- The hinge pin of a robot's wrist: it joins the wrist's fork to a hub at the forearm's end, and swings through 110°.
- Datum: the hub's middle plane; positions run along the axis.
- Hub: two taper roller bearings of 50 mm bore, outer faces at ±70 mm. A spacer sleeve between their inner rings sets the preload. A shaft seal runs on 60 mm diameter from 77 to 86 mm.
- Near ear: 90 to 186 mm, bore 60 mm. Its outer face has a recess of 94 × 8 mm with four M6 threads on a 76 mm circle.
- Far ear: −90 to −150 mm. A separate collar with a 50 mm bore slides in it and ends at −151 mm, where an M45 × 1.5 lock nut, 10 mm wide, presses on it.
- The nut must clamp the bearings without squeezing the fork.
- Radial load: up to 7 kN. Part of it comes from the levelling rod, which pulls on the wrist at 190 mm.
- It goes in from the near side. 100 a year.

Everything steps down from one end, so the shaft slides in from the near side: head 93 mm, then 60, 50 and the M45 thread, 349 mm in all.

The shoulder at 70 mm bears on the near bearing. The lock nut pulls collar, bearings and spacer sleeve against it, and the head in its recess fixes the whole stack to the near ear. The fork's width plays no part in the clamp. Four countersunk M6 screws hold the head there, stop it from turning and lie flush.

Strength is not the limit. The levelling rod pulls outside the near ear, so that ear takes more than half the load. With the ears' supports at ±108 mm, and all 7 kN from the rod, it would hold 7 × (190 + 108) / 216 = 9.7 kN. This acts about 40 mm from the bearing and bends the 50 mm section at roughly 31 MPa. The bearings set the diameter.

I turn it from 42CrMo4, against the tailstock because of its length. It gives the seal a sound running surface and the nut a strong thread. A short neck of 42.6 mm gives the thread a run-out. The bearing and ear seats are 0.02 mm under size, so the shaft goes in by hand.

The part in FreeCAD (millimetres):

```python
"""Wrist shaft."""

import math
import FreeCAD as App
import Part
from FreeCAD import Vector

SLIP = 0.02
CLEAR = {3: 3.4, 4: 4.5, 5: 5.5, 6: 6.6, 8: 9, 10: 11, 12: 13.5, 16: 17.5, 20: 22}
BEARING_BACK = 70
WRIST_NEAR = 186
WRIST_FAR = -150
WRIST_HEAD_T = 8
WRIST_HEAD_SCREWS = (38, 4, 45)
WRIST_BEARING_BORE = 50  # 30210


def polar(r, angle):
    return r * math.cos(math.radians(angle)), r * math.sin(math.radians(angle))


def ring(pattern):
    """The points of a bolt circle."""
    r, count, first = pattern
    return [polar(r, first + 360 * k / count) for k in range(count)]


def spun(points):
    """A body of revolution about z, from (r, z) points."""
    wire = Part.makePolygon([Vector(r, 0, z) for r, z in points + points[:1]])
    return Part.Face(wire).revolve(Vector(0, 0, 0), Vector(0, 0, 1), 360)


def half_section(steps, edge):
    """The half section as (r, z), with every square outside corner chamfered."""
    line = [(0, steps[0][1])]
    for k, (d, z0, z1) in enumerate(steps):
        r = d / 2
        if k == 0 or r - steps[k - 1][0] / 2 > edge:
            line += [(r - edge, z0), (r, z0 + edge)]
        else:
            line += [(r, z0)]
        if k == len(steps) - 1 or r - steps[k + 1][0] / 2 > edge:
            line += [(r, z1 - edge), (r - edge, z1)]
        else:
            line += [(r, z1)]
    return line + [(0, steps[-1][2])]


def countersunk(points, level, size, depth):
    """The room that countersunk screws leave, from a face that looks up."""
    r, sink = CLEAR[size] / 2, 2.24 * size  # ISO 10642
    tool = spun([(0, 0), (sink / 2, 0), (r, r - sink / 2), (r, -depth), (0, -depth - 0.6 * r)])
    return [tool.translated(Vector(x, y, level)) for x, y in points]


# (diameter, from, to) of each step
WRIST_THREAD = (45, WRIST_FAR - 13, WRIST_FAR + 3)
WRIST_SHAFT = [WRIST_THREAD,
               (42.6, WRIST_THREAD[2], WRIST_FAR + 8),
               (WRIST_BEARING_BORE - SLIP, WRIST_FAR + 8, BEARING_BACK),
               (60 - SLIP, BEARING_BACK, WRIST_NEAR - WRIST_HEAD_T),
               (93, WRIST_NEAR - WRIST_HEAD_T, WRIST_NEAR)]
WRIST_SHAFT_CUTS = countersunk(ring(WRIST_HEAD_SCREWS), WRIST_NEAR, 6, WRIST_HEAD_T + 1)

piece = spun(half_section(WRIST_SHAFT, edge=1))
result = piece.cut(WRIST_SHAFT_CUTS)
Part.show(result)
```
